- Hollow pivot for an arm of a binocular microscope head. Two per head, 6,000 a year.
- Datum: the face the arm turns on, z up through the arm.
- Below: an M27 x 0.75 inside thread, open for 5 mm.
- The aluminium arm has a floor 3 mm thick with a 28.5 mm bore.
- A wave spring, 34.6 mm outside and 29 mm bore, lies on that floor. At 1.5 mm high it pushes with 66 N, which keeps the arm where it is set.
- A glass prism starts at z 8 and must not be touched.
- The light needs 18 mm through the middle.
- Fitted from above, before the prism. The arm swings by hand for years, with little grease.

The spring's height decides the pivot. A floor of 3 mm and a spring of 1.5 mm put the underside of the head at z 4.5. Because the shaft screws down until its shoulder meets the fixed face, the 66 N comes from the sizes and not from how hard somebody tightens it. Thread lock keeps it there: the swinging arm drags on the head, and a quarter turn back would lift it 0.19 mm, nearly all of the 0.2 mm by which the spring is squeezed.

The journal is 28.46 mm across, 0.04 mm under the bore. I choose brass because it runs well against the aluminium arm with little grease, and it turns fast and clean.

The head is 34.6 mm across, the same as the spring, and 2.5 mm thick. It ends at z 7, 1 mm below the glass. A screwdriver slot 1.5 mm wide crosses its top, since nothing may stand higher.

Below the shoulder is 4.8 mm of M27 with a relief groove, so that it seats fully. The 19 mm bore clears the light.

CAD program (CadQuery, mm):

```python
"""Bearing shaft."""

import math
import cadquery as cq

FINE = 0.75  # pitch of the shaft's thread
RELIEF = 1.2


def spigot(d, pitch, root, tip):
    """Profile of an outside thread with its relief, from the shoulder to the tip."""
    way, neck = math.copysign(1, tip - root), d / 2 - 0.8 * pitch
    return [(neck, root), (neck, root + way * RELIEF), (d / 2, root + way * RELIEF), (d / 2, tip - way * 0.4), (d / 2 - 0.4, tip)]


COVER_T = 5
FLOOR = 3
SHAFT_D, SHAFT_THREAD, CLEAR_BORE = 28.5, 27, 19
WAVES = {"Tension spring": (28, 20.3, 0.3, 0.9), "Hinge spring": (34.6, 29, 0.4, 1.7)}  # outside, bore, sheet, free height
SQUEEZE = 0.2  # they sit so much under it, and push with 49 and 66 N

DRIVER_SLOT = (1.5, 1.2)
SHAFT_HEAD = FLOOR + WAVES["Hinge spring"][3] - SQUEEZE
BEARING_SHAFT = [(CLEAR_BORE / 2, 0.2 - COVER_T), *spigot(SHAFT_THREAD, FINE, 0, 0.2 - COVER_T)[::-1], (SHAFT_D / 2 - 0.02, 0), (SHAFT_D / 2 - 0.02, SHAFT_HEAD),
                 (17.3, SHAFT_HEAD), (17.3, SHAFT_HEAD + 2.5), (CLEAR_BORE / 2, SHAFT_HEAD + 2.5)]

shaft = cq.Workplane("XZ").polyline(BEARING_SHAFT).close().revolve(360, (0, 0, 0), (0, 1, 0))
slot = (
    cq.Workplane("XY", origin=(0, 0, SHAFT_HEAD + 2.5 - DRIVER_SLOT[1]))
    .box(50, DRIVER_SLOT[0], 5, centered=(True, True, False))
)

result = shaft.cut(slot)
```
